Two worm drives aim the robot's water monitor. Each worm needs a bearing at both ends, in an aluminium gear case packed with grease. That makes four per robot, 240 a year.

The case's bore is 30 mm, because the worm, 28 mm over its thread, goes in through it. The worm's ground journals are 11.96 mm in diameter, with shoulders of 18 mm. From shoulder to the end of the bearing's space there are 12.1 mm. Behind one bearing is the bore's floor; behind the other, the gear motor's face.

The worm turns at 75 rpm at most, in short moves. It pushes endwise with up to 1.7 kN, either way, depending on which way the monitor is driven.

At 75 rpm a plain bearing is enough, and one piece can take both the side load and the thrust. I choose phosphor bronze, which runs well on a hardened journal in grease.

The bush fills the whole bore: 12 mm inside, 30.06 mm outside and 12 mm long. The thick wall follows from the bore that the worm must pass. The 0.06 mm of interference keeps the bush from turning in the aluminium, and 0.1 mm remains before the worm's shoulder.

The end face is the thrust bearing. Between the shoulder's 18 mm and the bore's chamfer at 12.8 mm it has 126 mm², so 1,700 / 126 = 13 MPa, modest for bronze at this speed. The thrust passes through the bush to the floor or the motor's face, so the press fit needn't hold it.

Bore and outside are turned in one set-up, so they run true to each other.

CAD program (CadQuery, mm):

```python
"""Worm bush."""

import cadquery as cq

BUSH_GRIP = 0.06
WORM_BORE = 30
WORM_JOURNAL = 12
WORM_BUSH_L = 12

r = (WORM_BORE + BUSH_GRIP) / 2
bush = (
    cq.Workplane("XY")
    .circle(r)
    .circle(WORM_JOURNAL / 2)
    .extrude(WORM_BUSH_L)
    .edges("%CIRCLE")
    .edges(cq.selectors.RadiusNthSelector(-1))
    .chamfer(0.6)
    .edges("%CIRCLE")
    .edges(cq.selectors.RadiusNthSelector(0))
    .chamfer(0.4)
)

result = bush
```
